An air-driven boat steers by swivelling its motor on a servo. One piece is needed between motor and servo horn. The datum is the centre of the horn's upper face.

- Motor: a round can, 27.7 x 37.8 mm, 70 g, level, centred over the datum and parallel to the horn's arms. It gives off about 9 W of heat and must come off for replacement.
- Horn: 33 x 5 mm with round ends, 1.5 mm thick, with a 7.2 mm hub underneath and 2.2 mm holes 14 mm to each side. Its centre screw, with a 4 mm head, must be reachable from above with the motor off.
- The servo's top is 4 mm below the datum.
- The propeller's blades turn 23 mm behind the datum.
- Loads: 2.1 N of thrust along the motor's axis, 0.083 N m about it when the propeller is blocked, 0.15 N m about the steering axis.
- Spray.

Heat and a steady clamping force together speak against a thermoplastic, which creeps when warm. Maple keeps its shape. It is milled from both sides and should be varnished against spray.

The block is 38 x 22 x 6 mm, as long as the can and still 4 mm short of the blades. A cove 1.5 mm deep seats the can. Two cable ties round can and block hold it, and are cut to change the motor. Against a blocked propeller they need 0.083 N m / 13.85 mm = 6 N of friction.

Underneath, a pocket 1.5 mm deep takes the horn flush, with 0.1 mm of play. Steering torque therefore goes into the pocket's walls, and the ties lie on a flat face clear of the servo.

Two M2 screws go through the horn's outer holes. Their 4.4 mm counterbores leave 1.3 mm of wood and keep the heads below the can. A 4.5 mm bore reaches the centre screw.

The part in FreeCAD (millimetres):

```python
"""Saddle. The floor of the horn's pocket lies on z = 0."""

import FreeCAD as App
import Part
from FreeCAD import Vector

HORN_HUB = 7.2
HORN_L = 33
HORN_W = 5
HORN_T = 1.5
HORN_SCREW_X = 14
SADDLE_L, SADDLE_W, SADDLE_T, COVE = 38, 22, 6, 1.5
POCKET_PLAY = 0.1
SADDLE_BORE, SADDLE_HOLE, SADDLE_CBORE, SADDLE_SEAT = 4.5, 2.2, 4.4, 1.3
MOTOR_D = 27.7
MOTOR_Z = SADDLE_T - HORN_T - COVE + MOTOR_D / 2

saddle = Part.makeBox(SADDLE_L, SADDLE_W, SADDLE_T, Vector(-SADDLE_L / 2, -SADDLE_W / 2, -HORN_T))

# cove for the motor
saddle = saddle.cut(
    Part.makeCylinder(MOTOR_D / 2, 2 * SADDLE_L, Vector(-SADDLE_L, 0, MOTOR_Z), Vector(1, 0, 0))
)

# pocket for the horn
r = HORN_W / 2 + POCKET_PLAY
x = HORN_L / 2 + POCKET_PLAY - r
slot = Part.Wire([
    Part.LineSegment(Vector(-x, -r, 0), Vector(x, -r, 0)).toShape(),
    Part.Arc(Vector(x, -r, 0), Vector(x + r, 0, 0), Vector(x, r, 0)).toShape(),
    Part.LineSegment(Vector(x, r, 0), Vector(-x, r, 0)).toShape(),
    Part.Arc(Vector(-x, r, 0), Vector(-x - r, 0, 0), Vector(-x, -r, 0)).toShape(),
])
pocket = Part.Face(slot).extrude(Vector(0, 0, -HORN_T))
hub = Part.makeCylinder(HORN_HUB / 2 + POCKET_PLAY, HORN_T, Vector(0, 0, -HORN_T))
saddle = saddle.cut(pocket.fuse(hub).removeSplitter())

# way to the horn's screw
saddle = saddle.cut(Part.makeCylinder(SADDLE_BORE / 2, SADDLE_T, Vector(0, 0, -HORN_T)))

for sx in (-HORN_SCREW_X, HORN_SCREW_X):
    saddle = saddle.cut(Part.makeCylinder(SADDLE_HOLE / 2, SADDLE_T, Vector(sx, 0, -HORN_T)))
    saddle = saddle.cut(
        Part.makeCylinder(SADDLE_CBORE / 2, SADDLE_T - HORN_T - SADDLE_SEAT, Vector(sx, 0, SADDLE_SEAT))
    )

result = saddle.removeSplitter()
Part.show(result)
```
